Conveyor belts are tightened by pushing a flange bearing along its side plate. This small piece holds the pushing bolt. A machine has ten, so plan for 120 a year.

Take the bearing's centre on the plate's outer face as datum. The end of the bearing flange is 65 mm away, and the flange is 11 mm thick. An M10 × 60 bolt pushes on that end, parallel to the plate, with its axis 10 mm above it. A spanner must still get at the bolt's head when the tip touches the flange.

The push reaches 1.2 kN. Your piece will be welded to the plate, which is mild steel.

The bolt's push tries to fold the piece over at its weld. It is a 12 mm thick block, 32 mm wide and 26 mm high, laser-cut from S235 so that it welds to the plate.

At the foot, 1,200 N × 10 mm on a section of 32 × 12² / 6 = 768 mm³ gives 16 N/mm², far below yield. The thickness is there for the thread: 12 mm is eight pitches of M10, so the bolt runs in the lug itself and needs no nut.

The lug stands 100 to 112 mm from the bearing's centre. With the tip on the flange, the head is 13 mm clear of the lug, and a spanner fits.

The hole's lower edge is 5 mm above the plate, which leaves room for a small fillet weld below it.

Two of the ten depend on a change to the plates they stand on. At the end of the discharge belt, the bearing is screwed into threaded holes in the same plate that carries the lug, so the bolt pushes on a bearing that cannot slide. The designer of these two tension plates is asked for what the other eight places have: 12 mm of travel from the present holes towards the lug, in slots of 23 × 11 mm for the bearing's screws and 45 × 33 mm for its shaft, and M10 × 30 screws into a threaded strap behind the plate. Here each screw also needs a 2 mm washer under its head. This drum is smaller, and without the washer the screw's end would reach 1 mm into it, only 0.5 mm from its turning wall; with it, the end stays 1 mm short of the drum. The lug is the same in all ten places, but at these two its bolt tightens the belt only once the plates have their slots.

CAD program (CadQuery, mm):

```python
"""Take up lug."""

import cadquery as cq

TAKE_UP_BOLT_D = 10

result = (
    cq.Workplane("YZ", origin=(-112, 0, 0))
    .center(0, 13)
    .rect(32, 26)
    .extrude(12)
    .faces("<X")
    .workplane(origin=(-112, 0, 10))
    .hole(TAKE_UP_BOLT_D)
)
```
